The shaft of an 8000 rpm servo motor carries 235 N sideways at the middle of its output end, 1.5 N m peak torque and 4.5 N m from a holding brake; 5,000 a year are needed. From the mounting face, rearward positive, it takes: a Ø11 j6 output end from −22.7 to 0 with a 4 x 4 x 16 key and an M4 thread 10 deep; an optional 12 mm lip seal; a 6201 bearing from 8.5 to 18.5, with a 0.3 shim and a 12 x 1 circlip in front; a rotor sleeve and its end rings, bore Ø15, from 25.5 to 57; a 12 mm brake hub from 75.7 to 89.7, with a 4 x 4 x 10 key, 0.5 shims at both ends and a 12 x 1 circlip behind; and a 6000 bearing from 94 to 102. An encoder's 1:3 cone, Ø7.5 and 6 long, is drawn into the rear end at 110 by an M3 screw that reaches 12 in.

Everything has to slide on from one end or the other, so the diameters fall both ways from a Ø17 collar between front bearing and rotor. Rearward they run 15.03, 14, 11.98 and 10.01. I turn it from C45 bar, mill the keyways, harden the seal's land and grind the seats between 60° centres of Ø4.25. The M4 thread with its sink and the encoder's cone are cut last, running true to the ground seats, because they take the centres' place.

The bearing journals are 0.01 over size. The rotor's seat is 0.03 over, so friction alone carries the motor's torque and no keyway weakens the section there. The seal's land and the hub's seat are Ø11.98, which lets the 12 mm bores slide over them. Plain C45 is too soft for the optional seal: at 8000 rpm its lip rubs at 5 m/s and would wear a groove. So the land is induction-hardened to at least 55 HRC before it is ground, on every shaft, since any motor may get the seal. The hard band runs from 1 to 6 and stops short of the undercut that ends at 0 and the circlip groove at 7.2, whose sharp corners could crack in the quench.

Bending peaks at the front bearing: 235 × 24.85 = 5,840 N mm, or 34 MPa in Ø12. The Ø11.5 circlip groove in front of it sees 31 MPa. Both are low for C45, even with notches.

Keyways are 3.98 wide, so the keys sit tight. An undercut of Ø10.5 x 1.6 gives the grinding wheel its run-out behind the output end.

The part in build123d (millimetres):

```python
"""Shaft."""

from math import radians, tan
from build123d import *

EDGE_BREAK = 0.3
FLANGE_T = 9
STATOR_HOUSING_L = 56
BRAKE_HOUSING_AT = FLANGE_T + STATOR_HOUSING_L
LEAD_IN = 0.4
PARTITION_END = 2
FRONT_BEARING, FRONT_BEARING_AT = (12, 32, 10), 8.5
REAR_BEARING = (10, 26, 8)
REAR_BEARING_AT = 94
SHAFT_RING_GROOVE_D = 11.5
SHAFT_RING_T = 1
RING_PLAY = 0.1
BEARING_SHIM_T = 0.3
FRONT_BEARING_END = FRONT_BEARING_AT + FRONT_BEARING[2]
SHAFT_RING_AT = FRONT_BEARING_AT - BEARING_SHIM_T - SHAFT_RING_T
SHEETS = 51
SHEET_T = 0.5
STACK_AT = 28.5
STACK_L = SHEETS * SHEET_T
SHAFT_D, SHAFT_OUT, SEAL_LAND_D, UNDERCUT_D, UNDERCUT_W = 11, 22.7, 11.98, 10.5, 1.6
KEY_W = 4
KEY_L = 16
KEYWAY_DEPTH = 2.5
END_TAP_DEPTH = 10
KEYWAY_W = 3.98  # within both N9 and P9, so that the keys sit tight
END_SINK_D = 4.8
JOURNAL_FIT, PRESS_FIT = 0.01, 0.03  # interference under the bearings and the rotor core
COLLAR_D, CORE_BORE, NECK_D, HUB_SEAT_D, SHAFT_END = 17, 15, 14, 11.98, 110
TAPER_D, TAPER_L, TAPER, TAPER_DEPTH, TAPER_TAP_DEPTH = 7.5, 6, 1 / 3, 6.6, 13.5  # the encoder's 1:3 cone
BALANCE_T = 2.5
CAGE_T = 1
CORE_AT = STACK_AT - CAGE_T / 2
CORE_L = STACK_L + CAGE_T
CORE_SEAT_FROM, CORE_SEAT_TO = CORE_AT - BALANCE_T, CORE_AT + CORE_L + BALANCE_T
BRAKE_L = 17
ARMATURE_T = 3.5
BRAKE_GAP = 0.2
HUB_FLANGE_T = 2
HUB_L = 14
HUB_KEY_L = 10
SHIM_T = 0.5
BRAKE_AT = BRAKE_HOUSING_AT + PARTITION_END
ARMATURE_AT = BRAKE_AT + BRAKE_L
HUB_FACE_AT = ARMATURE_AT + ARMATURE_T + BRAKE_GAP
HUB_AT = HUB_FACE_AT + HUB_FLANGE_T - HUB_L
HUB_RING_AT = HUB_AT + HUB_L + SHIM_T
TAP_DRILL_OF = {2.5: 2.05, 3: 2.5, 4: 3.3}
PITCH_OF = {2.5: 0.45, 3: 0.5, 4: 0.7}
ON_FACE = (Align.CENTER, Align.CENTER, Align.MIN)


def outline(corners, plane=Plane.XY):
    """A closed sketch through corners (u, v), or (u, v, radius) where one is rounded."""
    with BuildSketch(plane) as sketch:
        Polygon(*[corner[:2] for corner in corners], align=None)
        for u, v, radius in (corner for corner in corners if len(corner) == 3):
            fillet(sketch.vertices().sort_by_distance((u, v, 0))[0], radius)
    return sketch.sketch


def section(*corners):
    """The half section (radius, z) of a round piece."""
    return outline(corners, Plane.XZ)


def ring_section(bore, outside, start, end, edge=0):
    a, b = bore / 2, outside / 2
    if not edge:
        return section((a, start), (b, start), (b, end), (a, end))
    return section((a + edge, start), (b - edge, start), (b, start + edge), (b, end - edge),
                   (b - edge, end), (a + edge, end), (a, end - edge), (a, start + edge))


def drill_past(d):
    return 3 * PITCH_OF[d]


def tapped_hole(d, depth):
    """A blind thread from z = 0 downward, with its tap drill running on to a point."""
    r, floor = TAP_DRILL_OF[d] / 2, -depth - drill_past(d)
    with BuildPart() as hole:
        revolve(section((0, 0), (d / 2, 0), (d / 2, -depth), (r, -depth), (r, floor), (0, floor - r * tan(radians(20)))), Axis.Z)
    return hole.part


def outer_edges(part, z):
    return part.faces().filter_by(Plane.XY).filter_by_position(Axis.Z, z - 0.01, z + 0.01).sort_by(SortBy.AREA)[-1].outer_wire().edges()


SHAFT_STEPS = [
    (SHAFT_D, -SHAFT_OUT, 0),
    (SEAL_LAND_D, 0, FRONT_BEARING_AT),  # induction-hardened to at least 55 HRC from 1 to 6, then ground
    (FRONT_BEARING[0] + JOURNAL_FIT, FRONT_BEARING_AT, FRONT_BEARING_END),
    (COLLAR_D, FRONT_BEARING_END, CORE_SEAT_FROM),
    (CORE_BORE + PRESS_FIT, CORE_SEAT_FROM, CORE_SEAT_TO + LEAD_IN),
    (NECK_D, CORE_SEAT_TO + LEAD_IN, HUB_AT - SHIM_T),
    (HUB_SEAT_D, HUB_AT - SHIM_T, REAR_BEARING_AT),
    (REAR_BEARING[0] + JOURNAL_FIT, REAR_BEARING_AT, SHAFT_END)]
RING_GROOVES = (SHAFT_RING_AT, HUB_RING_AT - RING_PLAY)
HUB_KEY_AT = HUB_AT + HUB_L / 2

with BuildPart() as shaft:
    for d, start, end in SHAFT_STEPS:
        with Locations((0, 0, start)):
            Cylinder(d / 2, end - start, align=ON_FACE)
    for z in (-SHAFT_OUT, 0, CORE_SEAT_TO + LEAD_IN, SHAFT_END):
        chamfer(outer_edges(shaft.part, z), EDGE_BREAK)
    revolve(ring_section(UNDERCUT_D, SHAFT_D + 0.1, -UNDERCUT_W, 0), Axis.Z, mode=Mode.SUBTRACT)
    for z in RING_GROOVES:
        revolve(ring_section(SHAFT_RING_GROOVE_D, NECK_D, z, z + SHAFT_RING_T + RING_PLAY), Axis.Z, mode=Mode.SUBTRACT)
    with BuildSketch(Plane.ZX.offset(SHAFT_D / 2 - KEYWAY_DEPTH)):
        with Locations((-SHAFT_OUT, 0)):
            SlotOverall(2 * KEY_L, KEYWAY_W)
    with BuildSketch(Plane.ZX.offset(FRONT_BEARING[0] / 2 - KEYWAY_DEPTH)):
        with Locations((HUB_KEY_AT, 0)):
            SlotOverall(HUB_KEY_L, KEYWAY_W)
    extrude(amount=KEY_W, mode=Mode.SUBTRACT)
    with Locations(Location((0, 0, -SHAFT_OUT), (180, 0, 0))):
        add(tapped_hole(4, END_TAP_DEPTH), mode=Mode.SUBTRACT)
    revolve(section((0, -SHAFT_OUT), (END_SINK_D / 2, -SHAFT_OUT), (0, END_SINK_D / 2 - SHAFT_OUT)), Axis.Z, mode=Mode.SUBTRACT)
    small = (TAPER_D - TAPER * TAPER_L) / 2
    revolve(section((0, SHAFT_END), (TAPER_D / 2, SHAFT_END), (small, SHAFT_END - TAPER_L), (small, SHAFT_END - TAPER_DEPTH),
                    (0, SHAFT_END - TAPER_DEPTH)), Axis.Z, mode=Mode.SUBTRACT)
    with Locations((0, 0, SHAFT_END)):
        add(tapped_hole(3, TAPER_TAP_DEPTH), mode=Mode.SUBTRACT)

result = shaft.part
```
